A hollow-shaft gearmotor drives a cross shaft and must be kept from turning with it; this piece holds the end of its torque arm. From the shaft's axis, the arm's rubber bush takes an M10 bolt 130 mm straight below, and the only steel to fix to is the upright face of a beam 101 mm ahead, which reaches from 40 mm below the axis to 80 mm above. The beam's corners are rounded to 12 mm, so the face is flat only from 28 mm below to 68 mm above. The arm is 12 mm thick and stands 45 mm to the side of the bracket, and its bush reaches back to the bracket's face. The motor's peak is 190 Nm, in either direction, and the 30 mm shaft is lowered into place from above with its gearmotor already on. Twenty a year, indoors.

The shaft comes down from above, so the bracket can't close round it. I make it a hook that starts on the beam's face, keeps 50 mm ahead of the axis, and sweeps under the shaft to the bolt.

The peak torque gives 190 / 0.13 = 1,460 N at the bolt, fore and aft. The narrowest place is a 43 mm neck just below the beam's lower edge. There the moment is 1,460 x 78 = 114 Nm, and in 12.7 mm plate that makes 30 MPa. But the arm pulls 57 mm to the side of the plate's middle, which adds 1,460 x 57 = 83 Nm about an upright axis. As the neck slants, this both bends it sideways, with 40 MPa, and twists it, with 37 MPa. Together that is at most √(70² + 3 x 37²) = 95 MPa, against a yield of 235 MPa. Of the 100 mm edge on the beam, the lowest 12 mm stands off the rounded corner; the other 88 mm is welded along both sides and sees less.

The thickness also gives the M10 bolt more than its own diameter of thread, so no nut is needed behind. But the arm pulls on the bolt 51 mm out from the plate, and 1,460 x 51 = 74 Nm would bend a bare M10. The bush therefore needs a steel sleeve at least 20 mm across, clamped to the plate by an 8.8 bolt at 48 Nm: its 24 kN hold 78 Nm before the sleeve lifts. The piece is laser-cut from S235 and tapped, then welded to the beam and coated with it.

The model, in CadQuery:

```python
"""Torque bracket. The shaft's axis runs along z through the origin; y points up, and x toward the beam."""

import cadquery as cq

THICK = 12.7
BELT_DRIVE = dict(bore=30, gap=45, wide=120, nose=55, half=70, motor=125, end=380, arm=130, pin=10, servo=False)
SERVO_DRIVE = dict(BELT_DRIVE, motor=110, end=330, servo=True)
LIFT_CHAIN = dict(pitch=25.4, roller=15.88, wide=36, plate=21, tooth=16.2, teeth=21)  # ISO 606 16B-1
SHAFT_X = 61.5 * LIFT_CHAIN["pitch"] / 2  # a shaft elsewhere on the machine; this bracket's own is at PUSHER_SHAFT_X
COLUMN = (160, 160, 8)
TOWER_X = SHAFT_X + COLUMN[0] / 2
HEAD_X = (-2350, TOWER_X)
HEAD_END = (80, 120, 6)
PUSHER_SHAFT_X = 680

face, arm = HEAD_X[1] - HEAD_END[0] - PUSHER_SHAFT_X, SERVO_DRIVE["arm"]
bracket = (
    cq.Workplane("XY")
    .polyline([(-25, -arm - 25), (25, -arm - 25), (face, -40), (face, 60), (50, 60), (50, -40), (-25, 20 - arm)])
    .close()
    .moveTo(0, -arm)
    .circle(SERVO_DRIVE["pin"] / 2)
    .extrude(THICK / 2, both=True)
)

result = bracket
```
